Two of these, one from each side, carry the end of a door closer's forearm on its bracket pin.

- The forearm's bar is 4.5 mm thick, with a 9 mm hole and a rounded end 14 mm wide.
- The pin is 5.9 mm in diameter.
- The bracket's two flanges are 12 mm apart inside. The bar must stay midway between them, with about 0.5 mm of end play in all.
- The pin load is up to 0.9 kN, shared by the pair, with a slow swing back and forth.
- The joint must run 500,000 cycles without being greased again, indoors and in unheated entrances.
- The bushes must stay in the bar during assembly.
- 100,000 a year.

With nobody greasing it, the bush has to bring its own oil. I press it from iron powder, sinter it and fill the pores with oil. At 100,000 a year that also costs less than turning bronze, and the shape suits a press: one bore, one barrel and one flange.

The flange doubles as the spacer. With 12 mm between the bracket's flanges, less 4.5 mm of bar and 0.5 mm of play, each side gets 3.5 mm. At 11 mm across it stays inside the bar's 14 mm end.

The barrel is 9.06 mm, a press fit in the 9 mm hole. It is 2 mm long, so the two leave 0.5 mm between them and both flanges seat on the bar. With a sharp end, 0.06 mm larger than the hole, it would tilt or shave as it goes in. So a chamfer of 0.3 mm at 45 degrees brings that end down to 8.46 mm, which enters the hole freely, and 1.7 mm of the barrel is left to grip. The bore is 6 mm, 0.1 mm over the pin, and runs the full 5.5 mm. Half the load on that length gives 450/(5.9 x 5.5) = 14 MPa. Pressed in freely, the bore would close by about 0.05 mm under the barrel, and the pin would at first bear on those 2 mm alone. So each bush goes in on a 5.98 mm mandrel, which holds the bore open.

CAD program (OpenSCAD, mm):

```openscad
// Pivot bush.

$fn = 96;

BAR_T = 4.5;
PIVOT_D = 6;
PIVOT_END_PLAY = 0.5;
BRACKET_H = 15;
BRACKET_T = 1.5;
BUSH_D = 9;
BUSH_FIT = 0.06;
BUSH_L = 2;
BUSH_FLANGE_D = 11;
BUSH_LEAD = 0.3;  // chamfer that starts the barrel in the bar's hole
BUSH_FLANGE_T = (BRACKET_H - 2 * BRACKET_T - BAR_T - PIVOT_END_PLAY) / 2;

module bush() {
    flange_r = BUSH_FLANGE_D / 2;
    sleeve_r = (BUSH_D + BUSH_FIT) / 2;
    bore_r = PIVOT_D / 2;

    rotate_extrude()
        polygon([
            [bore_r, -BUSH_L],
            [sleeve_r - BUSH_LEAD, -BUSH_L],  // the outer edge only
            [sleeve_r, -BUSH_L + BUSH_LEAD],
            [sleeve_r, 0],
            [flange_r, 0],
            [flange_r, BUSH_FLANGE_T],
            [bore_r, BUSH_FLANGE_T],
        ]);
}

bush();
```
